Design the upper slide of a drive tray. It covers a steel leg, runs in the server's track and carries two light pipes. Datum: x from the tray's middle, y back from its front, height from the leg's outer face.

- Track: 13.8 to 14.2 wide, centred on x 1.2, roof at 3.7 or more. No sideways rattle.
- Leg: dimples 0.5 high, 2.8 across the top, with 1.75 mm holes, at x 4.4, y 19.2, 63, 108.2. Forward of y 15.8 the leg is 10.8 wide, centred on x 0.
- Screws at x 4.4, y 25.2 and 101.8 (±0.3): head 4.6, top at 1.3, shoulder 4, bearing on the leg.
- Pipes: 1.2 square, at x -1.6 and 0.75, spreading to ±3.2 between y 19 and 12; side tabs 2.5 long at y 58 and 54.5. They end at y 116.8.
- Bezel's back: y 10.5. An earthing clip needs a seat at height 2.15, forward of y 17.4, and must not lift. Its two fingers are 3.2 apart, joined by a bar at y 11.3 to 12.4.

300,000 a year, V-0.

PC-ABS V0, moulded in two plates: seats, slits and channels all lie along the pull. The rail is 3.4 mm thick, which leaves 0.3 mm under the lowest roof, and 12.4 mm wide. Forward of y 24 it widens to 14.7 mm, too wide for the track, which must begin behind that.

- A rib on each edge bows out by 1 mm, with a 0.8 mm slit behind it. Over the bows the rail is 14.4 mm, so the track presses each in by 0.1 to 0.3 mm, which takes up the sideways play there.
- Channels 1.4 mm wide and 1.3 deep take the pipes. A notch for each tab stops the pipe from shifting.
- Three 1.5 mm pegs go through the dimples and are staked inside them. The program draws them staked; they are moulded straight, 2.07 mm long from the floor of their seats.
- The screw recesses are open to one side, with 4.2 mm bores round the shoulders, so the screws load only steel.
- The front end steps down to the clip's seat. A 2.2 mm wide keeper between the clip's fingers holds it down.
- The tip is tapered, to find the track.

The part in FreeCAD (millimetres):

```python
"""Button rail, the tray's upper slide. x and y are the brief's; the leg's outer face, its zero of height, lies at z = 72.7 (RAIL_Z)."""

import math

import FreeCAD as App
import Part
from FreeCAD import Vector

DRIVE_GAP = 70.3
DRIVE_BOTTOM = 7.4
HOLE_UP, HOLE_Y, HOLE_PITCH = 3, 25.2, 76.6
SCREW_X, SCREW_Y = DRIVE_BOTTOM - HOLE_UP, (HOLE_Y, HOLE_Y + HOLE_PITCH)
SCREW_HEAD = 4.6
COLLAR_D = 4
SLOT_PLAY = 0.6  # the rear holes of legs and rails are slots
DRAFT = 0.6
BEZEL_W = 14.8
BEZEL_D = 10.5
WINDOW_X = 3.2
SHEET = 0.5
HINGE_RAIL_T, BUTTON_RAIL_T = 1.4, 3.4
LEG_Z = (HINGE_RAIL_T + SHEET, HINGE_RAIL_T + SHEET + DRIVE_GAP)
PEG_D = 1.5
DIMPLE_D = 2.8
DIMPLE_H = 0.5
DIMPLE_PLAY = 0.25
BUTTON_PEGS = ((SCREW_X, 19.2), (SCREW_X, 63), (SCREW_X, 108.2))
RAIL_Z = LEG_Z[1] + SHEET
RAIL_X, RAIL_FAR_X, RAIL_ROOT_X, RAIL_END, RAIL_NECK = DRIVE_BOTTOM, -5, 7.3, 118, (-6.5, 24)
PARTING = 0.6  # from a rail's inner face; its sides are drafted both ways from there
TIP_L = 4
TIP_TAPER = 0.5
TIP_NOTCH = (5, 0.9)
TIP_R = 0.8
BOW_Y, BOW_L, BOW_H, BOW_T, SLIT_W = 40, 21, 1, 1.1, 0.8
SEAT_R, SEAT_MOUTH, SEAT_T, SEAT_PLAY = 2.6, 7.6, 1.1, 0.1
DECK_Y, DECK_Z, KEEPER_W, KEEPER_GAP = 17.4, 74.85, 2.2, 0.2
FOOT_X, FOOT_Z, FOOT_Y = 5.7, 70.8, (12.6, 15.5)
GROOVE_X, GROOVE_W, GROOVE_Y = 3.5, 2.1, ((31, 60), (66, 97))  # thins the button rail
PIPE_W = 1.2
PIPE_H = 1.2
PIPE_R = 8
PIPE_PLAY = 0.1
PIPE_X = (-1.6, 0.75)
PIPE_JOG = (12, 19)
KEY_Y, KEY_L, KEY_W = (58, 54.5), 2.5, 0.5  # a tab on each pipe takes the gate, and sticks in a notch of the rail
STEM_W = 2.2
BAR_Y = (11.3, 12.4)


def wire(*pieces):
    """A wire of lines (two points) and arcs (three points)."""
    return Part.Wire([(Part.LineSegment(*p) if len(p) == 2 else Part.Arc(*p)).toShape() for p in pieces])


def band(width, low, high, x=0):
    """The corners of a rectangle from low to high, centred on x."""
    return [(x - width / 2, low), (x + width / 2, low), (x + width / 2, high), (x - width / 2, high)]


def ruled(first, last):
    """The solid between two closed outlines."""
    return Part.makeLoft([first, last], True, True)


def outline(points, z, inset, radii):
    """The outline through counterclockwise points, moved inwards by inset, with rounded corners."""
    corners = [Vector(x, y, z) for x, y in points]
    bends = []
    for i, p in enumerate(corners):
        u = (p - corners[i - 1]).normalize()
        v = (corners[(i + 1) % len(corners)] - p).normalize()
        turn = math.atan2(u.cross(v).z, u.dot(v))  # negative in a hollow corner
        corner = p + (v - u) * (inset / math.sin(turn))
        if radii[i]:
            r = radii[i] - math.copysign(inset, turn)
            reach = r * math.tan(abs(turn) / 2)
            middle = corner + (v - u).normalize() * (r / math.cos(turn / 2) - r)
            bends.append((corner - u * reach, middle, corner + v * reach))
        else:
            bends.append((corner,))
    pieces = []
    for i, bend in enumerate(bends):
        pieces.append((bends[i - 1][-1], bend[0]))
        if len(bend) == 3:
            pieces.append(bend)
    return wire(*pieces)


def drafted(points, z, depth, radii=None):
    """A prism on counterclockwise points that narrows by the draft, up or down from z."""
    radii = radii or [0] * len(points)
    inset = abs(depth) * math.tan(math.radians(DRAFT))
    return ruled(outline(points, z, 0, radii), outline(points, z + depth, inset, radii))


def crosswise(points, x, length):
    """A prism along x, from its outline in y and z."""
    corners = [Vector(x, y, z) for y, z in points]
    return Part.Face(Part.makePolygon(corners + corners[:1])).extrude(Vector(length, 0, 0))


def bow(z, x, side, inset):
    """The bulge on a rail's edge at x, rooted in the rail."""
    radius = (BOW_L**2 / 4 + BOW_H**2) / (2 * BOW_H)
    r = radius - inset
    half = (BOW_L / 2 + 1.5) * r / radius
    root = x - 2 * side
    end = x + side * (BOW_H - radius + math.sqrt(r**2 - half**2))
    a, b = Vector(root, BOW_Y - half, z), Vector(end, BOW_Y - half, z)
    c, d = Vector(end, BOW_Y + half, z), Vector(root, BOW_Y + half, z)
    return wire((a, b), (b, Vector(x + side * (BOW_H - inset), BOW_Y, z), c), (c, d), (d, a))


def slit(z, x, side, width):
    """The outline of the curved slot that frees a bow."""
    reach = (BOW_L - SLIT_W) / 2
    sag = BOW_H * (2 * reach / BOW_L) ** 2
    r = (reach**2 + sag**2) / (2 * sag)
    mid = x + side * (BOW_H - BOW_T - SLIT_W / 2)
    a, h = math.asin(reach / r), width / 2
    cap_r, cap_a = math.hypot(r, h), a + math.atan(h / r)

    def at(radius, angle):
        return Vector(mid + side * (radius * math.cos(angle) - r), BOW_Y + radius * math.sin(angle), z)

    return wire(
        (at(r + h, -a), at(r + h, 0), at(r + h, a)),
        (at(r + h, a), at(cap_r, cap_a), at(r - h, a)),
        (at(r - h, a), at(r - h, 0), at(r - h, -a)),
        (at(r - h, -a), at(cap_r, -cap_a), at(r + h, -a)),
    )


def rail_tip(left, right, end):
    """A rail's tapered and notched end, from right to left."""
    mid, (width, depth) = (left + right) / 2, TIP_NOTCH
    return [(right, end - TIP_L), (right - TIP_TAPER, end), (mid + width / 2, end), (mid + width / 2 - depth, end - depth),
            (mid - width / 2 + depth, end - depth), (mid - width / 2, end), (left + TIP_TAPER, end), (left, end - TIP_L)]


def screw_slot(z, r):
    """The outline of the rear screw's slot."""
    x, low, high = SCREW_X, SCREW_Y[1] - SLOT_PLAY / 2, SCREW_Y[1] + SLOT_PLAY / 2
    a, b = Vector(x + r, low, z), Vector(x + r, high, z)
    c, d = Vector(x - r, high, z), Vector(x - r, low, z)
    return wire((a, b), (b, Vector(x, high + r, z), c), (c, d), (d, Vector(x, low - r, z), a))


def screw_holes(z, width, depth, taper=0):
    """A round hole for the front screw, a slot for the rear one, both down from z."""
    high = width / 2
    low = high - depth * math.tan(math.radians(taper))
    base = Vector(SCREW_X, SCREW_Y[0], z - depth)
    front = Part.makeCone(low, high, depth, base) if taper else Part.makeCylinder(high, depth, base)
    return Part.makeCompound([front, ruled(screw_slot(z - depth, low), screw_slot(z, high))])


def rail_half(depth):
    """The rail to one side of its parting. Each edge has a bowed spring, freed by a slit of its own length."""
    z = RAIL_Z + PARTING
    points = [(RAIL_X, BEZEL_D), *rail_tip(RAIL_FAR_X, RAIL_X, RAIL_END)]

    # The wider root, its neck running on into the rail
    points += [(RAIL_FAR_X, RAIL_NECK[1]), (RAIL_NECK[0], DECK_Y + 3), (-RAIL_ROOT_X, DECK_Y), (-RAIL_ROOT_X, BEZEL_D)]
    half = drafted(points, z, depth, [TIP_R if y > RAIL_END - TIP_L else 0 for x, y in points])

    inset = abs(depth) * math.tan(math.radians(DRAFT))
    wide = SLIT_W + 2 * inset
    for x, side in ((RAIL_FAR_X, -1), (RAIL_X, 1)):
        half = half.fuse(ruled(bow(z, x, side, 0), bow(z + depth, x, side, inset)))
        half = half.cut(ruled(slit(z, x, side, SLIT_W), slit(z + depth, x, side, wide)))
    return half


def pipe_channel(n, z, width):
    """The way of the status (0) or activity (1) pipe, from its window's line into the rail."""
    side = 1 - 2 * n  # the way it jogs
    x0, x1 = -side * WINDOW_X, PIPE_X[n]
    r = PIPE_R + PIPE_W / 2 + PIPE_PLAY
    turn = math.atan(abs(x1 - x0) / (PIPE_JOG[1] - PIPE_JOG[0]))
    run = r * math.tan(turn / 2)

    def wall(offset):
        first = [(x0 + side * (r - (r - offset) * math.cos(a)), PIPE_JOG[0] - run + (r - offset) * math.sin(a))
                 for a in (0, turn / 2, turn)]
        second = [(x1 - side * (r - (r + offset) * math.cos(a)), PIPE_JOG[1] + run - (r + offset) * math.sin(a))
                  for a in (turn, turn / 2, 0)]
        points = [(x0 + side * offset, BEZEL_D - 1), *first, *second, (x1 + side * offset, RAIL_END + 1)]
        return [Vector(x, y, z) for x, y in points]

    def along(w):
        return [(w[0], w[1]), (w[1], w[2], w[3]), (w[3], w[4]), (w[4], w[5], w[6]), (w[6], w[7])]

    near, far = wall(-width / 2), wall(width / 2)[::-1]
    return wire(*along(near), (near[7], far[0]), *along(far), (far[7], near[0]))


def rail_hollows():
    """What is cored out of the button rail's inner face: pipe channels, thinning grooves, the end clip's way, the tip's lead-in."""
    depth = PIPE_H + PIPE_PLAY
    width = PIPE_W + 2 * PIPE_PLAY
    narrow = width - 2 * depth * math.tan(math.radians(DRAFT))
    clip_way = drafted(band(STEM_W + 0.4, BEZEL_D - 1, BAR_Y[1] + 0.2), RAIL_Z, DECK_Z + KEEPER_GAP - RAIL_Z)
    hollows = []
    for n in (0, 1):
        out = 2 * n - 1
        hollows.append(ruled(pipe_channel(n, RAIL_Z, width), pipe_channel(n, RAIL_Z + depth, narrow)))
        key = band(2 * KEY_W + 8 * PIPE_PLAY, KEY_Y[n] - KEY_L / 2, KEY_Y[n] + KEY_L / 2,
                   PIPE_X[n] - out * (PIPE_W / 2 + 4 * PIPE_PLAY))
        hollows.append(drafted(key, RAIL_Z, depth))
        low, high = GROOVE_Y[n]
        hollows.append(drafted(band(GROOVE_W, low, high, GROOVE_X), RAIL_Z, depth, [1] * 4))
    lead_in = crosswise(
        [(RAIL_END - 2, RAIL_Z), (RAIL_END + 1, RAIL_Z), (RAIL_END + 1, RAIL_Z + 1.8), (RAIL_END, RAIL_Z + 1.8)],
        -BEZEL_W,
        2 * BEZEL_W,
    )
    return clip_way.multiFuse(hollows + [lead_in])


rail = rail_half(BUTTON_RAIL_T - PARTING).fuse(rail_half(-PARTING)).removeSplitter()

# Recesses, open to the drive's bottom side, and countersinks that the heads only trap
top = RAIL_Z + BUTTON_RAIL_T
rail = rail.cut(screw_holes(top, 2 * SEAT_R, BUTTON_RAIL_T - SEAT_T, DRAFT))
for y, half in zip(SCREW_Y, (SEAT_R, SEAT_R + SLOT_PLAY / 2)):
    inset = 0.5  # the mouth starts inside the round seat
    inner = half - inset * (SEAT_MOUTH / 2 - half) / (RAIL_X + 1 - SCREW_X)
    mouth = [(SCREW_X - inset, y - inner), (RAIL_X + 1, y - SEAT_MOUTH / 2),
             (RAIL_X + 1, y + SEAT_MOUTH / 2), (SCREW_X - inset, y + inner)]
    rail = rail.cut(drafted(mouth, top, SEAT_T - BUTTON_RAIL_T))
rail = rail.cut(screw_holes(RAIL_Z + SEAT_T, SCREW_HEAD + 2 * SEAT_PLAY, (SCREW_HEAD - COLLAR_D) / 2, 45))
rail = rail.cut(screw_holes(RAIL_Z + SEAT_T, COLLAR_D + 2 * SEAT_PLAY, SEAT_T))

# Feet that straddle the frame and butt against the bezel
for x in (FOOT_X, 0.05 - RAIL_ROOT_X):
    foot = crosswise(
        [(BEZEL_D, RAIL_Z), (BEZEL_D, FOOT_Z), (FOOT_Y[0], FOOT_Z), (FOOT_Y[0] + 0.8, RAIL_Z - 0.6), (FOOT_Y[1], RAIL_Z)],
        x,
        RAIL_ROOT_X - FOOT_X - 0.05,
    )
    rail = rail.fuse(foot)

# Deck for the end clip, with a keeper between its fingers
deck = Part.makeBox(2 * BEZEL_W, DECK_Y, BUTTON_RAIL_T, Vector(-BEZEL_W, 0, DECK_Z))
keeper = Part.makeBox(KEEPER_W, DECK_Y, BUTTON_RAIL_T, Vector(-KEEPER_W / 2, 0, DECK_Z))
rail = rail.cut(deck.cut(keeper))
rail = rail.cut(rail_hollows())

# A seat for each of the frame's dimples, with a staked peg in it
for x, y in BUTTON_PEGS:
    seat_r = (DIMPLE_D + DIMPLE_PLAY) / 2 + DIMPLE_H
    seat = Part.makeCone(seat_r, seat_r - DIMPLE_H, DIMPLE_H, Vector(x, y, RAIL_Z))
    shank = Part.makeCylinder(PEG_D / 2, SHEET, Vector(x, y, RAIL_Z + DIMPLE_H - SHEET))
    head = Part.makeCylinder(DIMPLE_D / 2, DIMPLE_H - 0.05, Vector(x, y, RAIL_Z - SHEET + 0.05))
    rail = rail.cut(seat).fuse(shank).fuse(head)

result = rail.removeSplitter()
Part.show(result)
```
